- The bolt locks a child's brace knee against 35 N m. It is lifted by hand through a turning pin.
- Datum: the knee axis; heights upward along the bolt.
- It drops into a notch in a 5 mm hardened plate: 8.4 mm wide, floor at 14.5 mm, rim at 21 mm.
- Guide: an 8 mm bore from 21.5 to 60 mm.
- The lifting pin is 3 mm in diameter and comes in from the side; its tip stays 2.8 mm from the bolt's axis. Its top edge rises from 99.75 to 107.25 mm, which must lift the bolt by 7.5 mm.
- A spring, 7.6 mm inside and 9 mm outside, presses down from above with up to 9 N.
- Above the guide the room is 16.2 mm square.
- Some sweat; no regular oiling.
- 60 a year.

One end is a heavily loaded lock and the other only a lifter, so the bolt has two very different diameters. It is turned from 420 stainless, hardened for the notch's edge, and ground.

The lower 24 mm are 7.96 mm in diameter, a running fit in the guide. Load centres at about 18.4 mm radius, so 35 N m gives 1.9 kN and 38 MPa in shear. When locked, 17 mm stay in the guide. A 1.2 mm chamfer helps the tip to find the notch. Lifted, the tip stands at 22 mm, 1 mm clear of the rim.

Above, the bolt narrows to 3.5 mm, because the full diameter would strike the lifting pin; the neck clears its tip by 1 mm. An 11.7 mm collar then overlaps the pin by 3 mm. Its underside is 85.25 mm from the tip, which sets the lifted height. On top, a 6.5 mm pilot, 4 mm long, centres the spring.

The model, in FreeCAD:

```python
"""Knee bolt."""

import FreeCAD as App
import Part
from FreeCAD import Vector

THIGH = 280
RUN = 0.04
EDGE = 0.4
NOTCH_R = 14.5
BOLT_D, BOLT_TIP_L, BOLT_NECK, BOLT_COLLAR, BOLT_COLLAR_T, BOLT_LIFT = 8, 24, 3.5, 11.7, 2.5, 7.5
BOLT_PILOT_D, BOLT_PILOT_L = 6.5, 4  # centres its spring
BOLT_TIP = NOTCH_R + BOLT_LIFT  # held clear of the rim by the lifting pin
SELECTOR_Z = -178
ECCENTRIC_D = 3
BOLT_COLLAR_Z = SELECTOR_Z + THIGH + BOLT_LIFT / 2 + ECCENTRIC_D / 2


def half(*corners):
    """The half section of a round piece from (diameter, z) corners; a third number chamfers that corner."""
    points = []
    for before, here, after in zip(corners[-1:] + corners, corners, corners[1:] + corners[:1]):
        p = Vector(here[0] / 2, 0, here[1])
        if len(here) > 2:
            for q in (before, after):
                points.append(p + (Vector(q[0] / 2, 0, q[1]) - p).normalize() * here[2])
        else:
            points.append(p)
    return Part.Face(Part.makePolygon(points + points[:1]))


neck, top = BOLT_TIP + BOLT_TIP_L, BOLT_COLLAR_Z + BOLT_COLLAR_T
profile = half((0, BOLT_TIP), (BOLT_D - RUN, BOLT_TIP, 1.2), (BOLT_D - RUN, neck), (BOLT_NECK, neck + (BOLT_D - BOLT_NECK) / 2),
               (BOLT_NECK, BOLT_COLLAR_Z), (BOLT_COLLAR, BOLT_COLLAR_Z), (BOLT_COLLAR, top, EDGE), (BOLT_PILOT_D, top),
               (BOLT_PILOT_D, top + BOLT_PILOT_L, 0.6), (0, top + BOLT_PILOT_L))
bolt = profile.revolve(Vector(0, 0, 0), Vector(0, 0, 1), 360)

result = bolt
Part.show(result)
```
